Under a training drone's body, one level tray carries the batteries and a hanging 10 kg payload. From its centre, with x across and y forward, it rests on four tabs with M4 screws at (±108, ±60) mm, between legs whose inner sides pass at x = ±123; two packs of 60 × 186 mm and 2.05 kg lie at x = ±42, centred on y = −30, each tied by 20 mm straps at y = −85 and 25, while the payload has M5 bolts at (±83, ±40), a fuse holder has M3 screws at (0, −45) and (0, −111), and a 16 mm wide current sensor is tied down at (0, −31). Landings reach 2 g, the air is damp and dusty, and 3,000 a year are needed.

Everything mounts on one plane, so a flat sheet does the job. Laser cutting makes the many openings without a press tool, which suits 3,000 a year. I choose 5052-H32 for its resistance to damp and anodise it.

The tray measures 236 × 240 mm and is 3 mm thick. That thickness gives the fuse holder's M3 screws six threads, so they need no nuts.

At 2 g each side carries about 98 N of payload, 25 mm from its supports, and 40 N of battery, 66 mm away. Together these make 5.1 N m. Across the row of slots at x = 30, 88 mm of metal remains, with a modulus of 132 mm³: 39 MPa.

That low stress allows rows of 14 mm wide slots, which remove about 94 g. Strap slots are 22 × 4 mm, close beside each pack, and two short slots take the sensor's tie.

The model, in FreeCAD:

```python
"""Tray."""

import FreeCAD as App
import Part
from FreeCAD import Vector

CLEAR = {3: 3.4, 4: 4.5}  # clearance holes
LEG_Y = 60
TRAY_T = 3
TRAY_W = 236
TRAY_L = 240
TRAY_SCREW_X = 108
PACK = (60, 186, 76)
PACK_X = 42
STRAP_W = 20
STRAP_YS = (-85, 25)
PAYLOAD_SPAN, PAYLOAD_HOLE = (166, 80), 5.5  # four M5 beside the packs hang a payload from the tray's clear underside
SENSOR_Y = -31
SENSOR_BOX = (16, 14, 26)
FUSE_Y = -78
FUSE_SCREW_X = 33
QUADRANTS = ((1, 1), (-1, 1), (-1, -1), (1, -1))
TRAY_CORNER = 15
TRAY_HOLES = [(a * TRAY_SCREW_X, b * LEG_Y) for a, b in QUADRANTS]
FUSE_HOLES = [(0, FUSE_Y + side * FUSE_SCREW_X) for side in (1, -1)]
PAYLOAD_HOLES = [(a * PAYLOAD_SPAN[0] / 2, b * PAYLOAD_SPAN[1] / 2) for a, b in QUADRANTS]
TRAY_SLOTS = [((a * PACK_X + b * (PACK[0] / 2 + 1), y), STRAP_W + 2, 4) for a, b in QUADRANTS for y in STRAP_YS]
TRAY_SLOTS += [((side * (SENSOR_BOX[0] / 2 + 2), SENSOR_Y), 8, 4) for side in (1, -1)]
TRAY_SLOTS += [((x, y), 38, 14) for x in (-54, -30, 30, 54) for y in (-81, -27, 27, 81)]
TRAY_SLOTS += [((side * 98, y), long, 14) for side in (1, -1) for y, long in ((-92, 32), (0, 84), (92, 32))]


def hole(at, radius):
    return Part.makeCylinder(radius, TRAY_T, Vector(at[0], at[1], 0))


def slot(at, long, wide):
    """A slot along y, long overall."""
    x, y = at
    r = wide / 2
    h = long / 2 - r
    a, b = Vector(x + r, y - h, 0), Vector(x + r, y + h, 0)
    c, d = Vector(x - r, y + h, 0), Vector(x - r, y - h, 0)
    outline = Part.Wire([
        Part.LineSegment(a, b).toShape(),
        Part.Arc(b, Vector(x, y + h + r, 0), c).toShape(),
        Part.LineSegment(c, d).toShape(),
        Part.Arc(d, Vector(x, y - h - r, 0), a).toShape(),
    ])
    return Part.Face(outline).extrude(Vector(0, 0, TRAY_T))


tray = Part.makeBox(TRAY_W, TRAY_L, TRAY_T, Vector(-TRAY_W / 2, -TRAY_L / 2, 0))
tray = tray.makeFillet(TRAY_CORNER, [e for e in tray.Edges if e.BoundBox.ZLength > TRAY_T / 2])

cuts = [hole(at, CLEAR[4] / 2) for at in TRAY_HOLES]
cuts += [hole(at, 1.5) for at in FUSE_HOLES]  # M3
cuts += [hole(at, PAYLOAD_HOLE / 2) for at in PAYLOAD_HOLES]
cuts += [slot(at, long, wide) for at, long, wide in TRAY_SLOTS]

result = tray.cut(cuts)
Part.show(result)
```
